Operators read a robot's vacuum from two light bars sunk in its top flange. We need a clear cover over them, 400 a year.

Measure from the turning axis and from the display's centre line. The bars are 5 x 22 mm, centred at 83 mm radius, 12 degrees to either side; their tops lie 4.4 mm below the flange's top face. They stand in a well between radii of 73.5 and 110 mm, whose half-width is 11 mm plus a quarter of the distance from the axis. The flange will get a recess to your outline.

Keep outside a radius of 60 mm, where the flange is thin, and inside 125 mm. On one side a 12 mm screw pocket stands at 112 mm radius and 27.5 degrees, and a 21 mm plug at 70 mm and 40 degrees.

With the lift down, the arm sweeps 1.5 mm above the flange. The top is wiped with alcohol and water, at 15 to 35 °C.

The cover must be clear, stand wiping with alcohol, and lie level with the flange, because the arm passes 1.5 mm above it. I mill it from 3 mm polycarbonate sheet, which keeps its clear faces. At 400 a year a mould isn't worth making. Three millimetres leave 1.4 mm of air over the light bars.

The outline follows the well: a piece of a ring from 70.5 to 113 mm radius, with ends that lean 14 degrees. It rests on 3 mm of flange along both arcs and on about 8 mm at the ends. The wider ends take the two M2 screws, so no screw stands in front of the display.

Their counterbores are 1.5 mm deep, which leaves 1.5 mm of plastic under each head. A head 2 mm high then stands 0.5 mm proud, still 1 mm below the arm. The corners have a radius of 8 mm, and the upper edge a bevel of 0.5 mm.

The part in CadQuery (millimetres):

```python
"""Window."""

import math
import cadquery as cq

CLEAR = {2: 2.4, 2.5: 2.9, 3: 3.4, 4: 4.5, 5: 5.5, 6: 6.6, 8: 9}
COUNTERBORE = {2: 4.2, 2.5: 5, 3: 6, 4: 8, 5: 10, 6: 12, 8: 15}
WINDOW_RI = 70.5
WINDOW_RO = 113
WINDOW_END = 19
WINDOW_LEAN = 14
WINDOW_CORNER = 8
WINDOW_T = 3
WINDOW_SCREW_R, WINDOW_SCREW_HALF, WINDOW_BEVEL = 93, 23, 0.5


def polar(r, angle):
    return r * math.cos(math.radians(angle)), r * math.sin(math.radians(angle))


def end_angle(r):
    """The angle at which a leaning end meets the circle of radius r."""
    distance = WINDOW_END * math.cos(math.radians(WINDOW_LEAN))
    return WINDOW_LEAN + math.degrees(math.asin(distance / r))


def window_blank():
    """A piece of a ring, with leaning ends and round corners."""
    inner, outer = end_angle(WINDOW_RI), end_angle(WINDOW_RO)
    return (
        cq.Workplane("XY")
        .moveTo(*polar(WINDOW_RI, -inner))
        .lineTo(*polar(WINDOW_RO, -outer))
        .threePointArc((WINDOW_RO, 0), polar(WINDOW_RO, outer))
        .lineTo(*polar(WINDOW_RI, inner))
        .threePointArc((WINDOW_RI, 0), polar(WINDOW_RI, -inner))
        .close()
        .extrude(WINDOW_T)
        .edges("|Z")
        .fillet(WINDOW_CORNER)
    )


WINDOW_SCREWS = [polar(WINDOW_SCREW_R, side * WINDOW_SCREW_HALF) for side in (1, -1)]

window = (
    window_blank()
    .faces(">Z")
    .edges()
    .chamfer(WINDOW_BEVEL)
    .faces(">Z")
    .workplane(origin=(0, 0, WINDOW_T))
    .pushPoints(WINDOW_SCREWS)
    .cboreHole(CLEAR[2], COUNTERBORE[2], WINDOW_T / 2)
)

result = window
```
